What holds a drone's propeller down is a nut on the motor's shaft. The shaft's M10 × 1 stud stands 11 mm above a plastic hub 40 mm across. The propeller pulls up on the nut with as much as 79 N at 6,700 rpm, while separate pins carry the torque. Half the rotors turn one way and half the other, yet all studs have the same right-hand thread, so the nut must not work loose in either direction. Users change propellers in the field with a 16 mm spanner. The parts list calls for 1,600 a year.

With one thread for both directions of rotation, the nut can't rely on being tightened by the rotor, so a brass-tipped M3 × 4 set screw does the locking. It enters through a corner of the hexagon, 6 mm up, where the wall is 4 mm at the ridge. A flat would give only 3 mm. The wall falls away on both sides of the ridge, so the rim of the tightened screw still stands about 0.4 mm proud of the two flats beside it, and further once a 1.5 mm key has backed it off. The user therefore needs an open-ended spanner, slid on from the side opposite the screw to grip the two flats parallel to it. A ring spanner or socket fits only with the screw taken out.

A 24 mm flange spreads the clamping force over about 370 mm² of the plastic hub. Above it a short cone leads to a hexagon 16 mm across flats, for the user's spanner.

The M10 × 1 thread is 12.5 mm deep against an 11 mm stud, so the nut seats on the hub before it bottoms. A 15 mm dome closes the top at 19 mm and covers the stud's end.

Everything but the flats and the cross hole is round. The nut is therefore turned from bar, then milled and drilled. 7075-T6 keeps the mass at the rotor low and gives a strong fine thread for repeated use.

CAD program (CadQuery, mm):

```python
"""Propeller nut."""

import math
import cadquery as cq

DRILL_POINT = 118
STUD_D = 10
STUD_PITCH = 1
NUT_FLANGE_D, NUT_FLANGE_T, NUT_CONE_TO, NUT_AF, NUT_CORNERS, NUT_HEX_TO, NUT_DOME_D, NUT_H = 24, 1.2, 3, 16, 18, 10, 15, 19
NUT_THREAD, NUT_DRILLED = 12.5, 14.5
LOCK_Z = 6  # a brass-tipped M3 set screw in one corner locks the nut
LOCK_D = 3  # thread, major diameter


def blind_hole(d, depth, core, drilled):
    """A hole up from z = 0: d across to depth, then the drill's size and its point."""
    point = core / 2 / math.tan(math.radians(DRILL_POINT / 2))
    steps = [(d / 2, depth), (core / 2, depth)] if d != core else []
    return (
        cq.Workplane("XZ")
        .polyline([(0, 0), (d / 2, 0), *steps, (core / 2, drilled), (0, drilled + point)])
        .close()
        .revolve(360, (0, 0, 0), (0, 1, 0))
    )


dome = NUT_DOME_D / 2
nut = (
    cq.Workplane("XZ")
    .moveTo(0, 0)
    .lineTo(NUT_FLANGE_D / 2, 0)
    .lineTo(NUT_FLANGE_D / 2, NUT_FLANGE_T)
    .lineTo(NUT_CORNERS / 2, NUT_CONE_TO)
    .lineTo(NUT_CORNERS / 2, NUT_HEX_TO - 1)
    .lineTo(NUT_AF / 2, NUT_HEX_TO)
    .lineTo(dome, NUT_HEX_TO)
    .lineTo(dome, NUT_H - dome)
    .threePointArc((dome * math.sqrt(0.5), NUT_H - dome + dome * math.sqrt(0.5)), (0, NUT_H))
    .close()
    .revolve(360, (0, 0, 0), (0, 1, 0))
)
hex_flats = (
    cq.Workplane("XY")
    .workplane(offset=NUT_CONE_TO)
    .circle(NUT_FLANGE_D / 2)
    .polygon(6, NUT_AF / math.cos(math.pi / 6))
    .extrude(NUT_HEX_TO)
)
lock_hole = cq.Workplane("YZ").center(0, LOCK_Z).circle(LOCK_D / 2).extrude(NUT_CORNERS)

result = (
    nut.cut(hex_flats)
    .cut(blind_hole(STUD_D, NUT_THREAD, STUD_D - STUD_PITCH, NUT_DRILLED))
    .cut(lock_hole)
)
```
